Turning a knob under a microscope's stage walks a pinion along this fixed rack, and so moves the stage plate fore and aft. x is right and y back from the optical axis, z up from the bench.

- Seat: the flat underside of the stage bed at z = 131.5, which ends at x = 40.
- Steel pinion: module 0.5, 24 teeth, no profile shift, teeth from z = 128 to 132. Its upright axis is at x = 55 and travels from y = 9.5 to 30.5.
- The shelf that carries the bed reaches out to x = 30.5 at the same level.
- A cover moving with the pinion begins at x = 50.3.
- The moving plate's underside is at z = 132.
- Someone may push the plate with 10 N, which the teeth must hold.
- Yearly need: 20,000, greased, near a stage that is wiped with ethanol.

The pinion runs well outside the bed, so the rack is a flat plate that reaches out to it. The pitch line is 55 - 6 = 49 mm from the optical axis and the tips are at 49.5 mm, which passes the cover by 0.8 mm. The inner edge at x = 31.5 clears the shelf by 1 mm.

It is cut from brass flat bar and the teeth are milled along one edge with a rack cutter. Brass runs well on the steel pinion; the rack is nickel-plated. The plate is 3.5 mm thick, so it meets all but 0.5 mm of the pinion's height and stays that far below the moving plate. A push of 10 N at the tip of one tooth gives 6 x 10 x 1.125/(3.5 x 1.19²) = 14 MPa at its root.

Twenty-one gaps cover the 21 mm travel with 5 mm to spare at either end.

Two M3 screws, 26 mm apart, hold it to the bed. The push acts 13 mm to the side of them, so each takes only 10 x 13/26 = 5 N against twisting.

CAD program (CadQuery, mm):

```python
"""Y rack."""

from math import pi, radians, tan
import cadquery as cq

MODULE, BACKLASH = 0.5, 0.05
BED_Z = 131.5
POST = (55, 29.5)
Y_GEAR_TEETH = 24
Y_RACK_CENTRE = (POST[0] - MODULE * Y_GEAR_TEETH / 2, POST[1])
Y_RACK_FIRST, Y_RACK_LAST = -16, 4  # gaps are counted from the one at centre
Y_RACK_BAR = (31.5, Y_RACK_CENTRE[0] + MODULE, 2, 38, BED_Z - 3.5, BED_Z)
Y_RACK_BOLTS = [(36, y) for y in (7, 33)]
BOLT_HOLE = 3.4


def half(v):
    """Half the width of a gap at height v above the pitch line."""
    return pi * MODULE / 4 + BACKLASH / 2 + v * tan(radians(20))


x0, x1, y0, y1, z0, z1 = Y_RACK_BAR
x, y = Y_RACK_CENTRE
root, tip = -1.25 * MODULE, MODULE

points = [(x0, y0), (x1, y0)]
for k in range(Y_RACK_FIRST, Y_RACK_LAST + 1):
    middle = y + k * pi * MODULE
    points += [
        (x + tip, middle - half(tip)),
        (x + root, middle - half(root)),
        (x + root, middle + half(root)),
        (x + tip, middle + half(tip)),
    ]
points += [(x1, y1), (x0, y1)]

result = (
    cq.Workplane("XY", origin=(0, 0, z0))
    .polyline(points)
    .close()
    .pushPoints(Y_RACK_BOLTS)
    .circle(BOLT_HOLE / 2)
    .extrude(z1 - z0)
)
```
